Belt shafts on the station's roof run in bearing blocks bolted to the ends of steel beams. The beam's wall is too thin to be trusted with the threads. Find a way to give the bolts a hold from inside.

Dimensions are from the beam's open end and its centreline:
- The beam is 60 x 40 mm outside with a 3 mm wall and lies flat, so it is 54 mm wide inside.
- Four M5 bolts come down through 5.5 mm holes, 18.5 and 71.5 mm from the end and 19 mm to each side.
- A 3 mm steel bracket is later welded flat across the open end.

Each set of four carries two bearings, which together see a belt pull of up to 400 N along the beam. The bolts are loosened whenever a belt is tensioned, and by then the inside is out of reach. 480 a year.

Loose nuts would turn or drop as soon as a bolt is slackened. One plate with all four threads, welded inside the beam's mouth, stays put and cannot turn.

It is laser cut from 5 mm mild steel, the beam's own kind, and tapped M5. The 3 mm wall alone would give fewer than four turns at 0.8 mm pitch; the plate gives six, one full bolt diameter. The bolts can then be tightened enough to hold the belt's 400 N by friction.

The plate is 80 mm long and 50 mm wide. Its outer end is flush with the beam's, where the weld can be reached and ground flat for the bracket, and its inner end lies 8.5 mm past the far bolts. In the 54 mm wide beam it has 2 mm to spare on each side, but not against the upper wall: a tube with a 3 mm wall is rounded inside its corners to a radius of about 3 mm, which leaves only 48 mm flat. A square-edged plate would ride on both roundings and could not lie flat. Its two long upper edges therefore have a 2 mm bevel at 45°, milled after cutting, which leaves 46 mm of its top flat. That gives it about 1 mm each way to line up its threads with the holes above before welding.

The part in CadQuery (millimetres):

```python
"""Nut strip. Lies inside a beam's end. Its M5 bolts leave a pillow block 1 mm each way to tension the belt.
X counts from the station's middle; the beam's open end is at X = 815."""

import cadquery as cq

SIDES = (1, -1)
BEAM_END = 815
SHAFT_AT = 770
PILLOW_HOLES = 53
PILLOW_ROWS = (-19, 19)  # two bearings on each beam take the overhung pulley's moment out of the shaft's span
NUT_STRIP = (80, 50, 5)
STRIP_BEVEL = 2  # clears the roundings inside the beam's upper corners, radius about 3

PILLOW_BOLTS = [(SHAFT_AT + s * PILLOW_HOLES / 2, y) for s in SIDES for y in PILLOW_ROWS]

strip = (
    cq.Workplane("XY")
    .box(*NUT_STRIP, centered=(False, True, False))
    .translate((BEAM_END - NUT_STRIP[0], 0, 0))
    .faces(">Z")
    .edges("|X")  # the long upper edges
    .chamfer(STRIP_BEVEL)
)
bolts = cq.Workplane("XY").pushPoints(PILLOW_BOLTS).circle(5 / 2).extrude(NUT_STRIP[2])

result = strip.cut(bolts)
```
